Requirements for the ground contact of a spraying drone that weighs 42 kg loaded and lands on tracks, concrete and wet grass:

- It sits on a bent aluminium skid tube, 25 mm in diameter, on a level straight run just under 70 mm long. A bend of 50 mm radius follows at each end.
- It can only be fitted from the tube's open end, past a bend, and must then stay in place without screws.
- The tube must stay at least 4 mm off the ground.
- Load: 103 N when standing, and up to 410 N if one foot lands first.
- Mud, crop chemicals, sun and daily rinsing, at 5 to 40 °C.
- It wears, and must be replaceable by hand once the tube is off the aircraft.
- 1,200 a year.

A sleeve that has to travel round a bend and then grip must stretch, so the foot is rubber. EPDM stands sun, water and most sprayed chemicals.

Its bore is 24.4 mm on the 25 mm tube. That 2.5% stretch holds it, yet with soapy water it still slides along. The wall is 5.8 mm, which keeps the tube off the ground with some rubber left to wear. At 66 mm it uses almost the whole straight run and spreads the landing load.

Five grooves, 1.5 mm deep, run round the outside and give edges that grip on wet ground. As the foot is the same all round, it can be turned on the tube when one side has worn. The ends taper, so that they don't catch on stubble.

It is moulded round a mandrel that forms the bore.

The model, in build123d:

```python
"""Skid foot."""

from build123d import *

FOOT_D = 36
FOOT_BORE = 24.4
FOOT_L = 66


def outline(points, radius=0, plane=Plane.XY):
    """A polygon, with its corners rounded if a radius is given."""
    points = list(points)
    turn = sum(a[0] * b[1] - a[1] * b[0] for a, b in zip(points, points[1:] + points[:1]))
    with BuildSketch(plane) as sketch:
        Polygon(*(points if turn > 0 else points[::-1]), align=None)
        if radius:
            fillet(sketch.vertices(), radius)
    return sketch.sketch


def turned(profile, axis=Axis.Z, mode=Mode.ADD):
    """Revolves a profile of (diameter, place along the axis)."""
    along = axis.direction
    across = Vector(0, 1, 0) if abs(along.X) > 0.5 else Vector(1, 0, 0)
    revolve(outline([(d / 2, h) for d, h in profile], plane=Plane(axis.position, across, across.cross(along))), axis, mode=mode)


grooves = [(FOOT_D - deep, z + dz) for z in range(-20, 21, 10) for deep, dz in ((0, -2), (3, -1), (3, 1), (0, 2))]
with BuildPart() as part:
    turned([(FOOT_BORE, -FOOT_L / 2), (FOOT_D - 5, -FOOT_L / 2), (FOOT_D, 4 - FOOT_L / 2), *grooves, (FOOT_D, FOOT_L / 2 - 4), (FOOT_D - 5, FOOT_L / 2), (FOOT_BORE, FOOT_L / 2)], Axis.X)

result = part.part
```
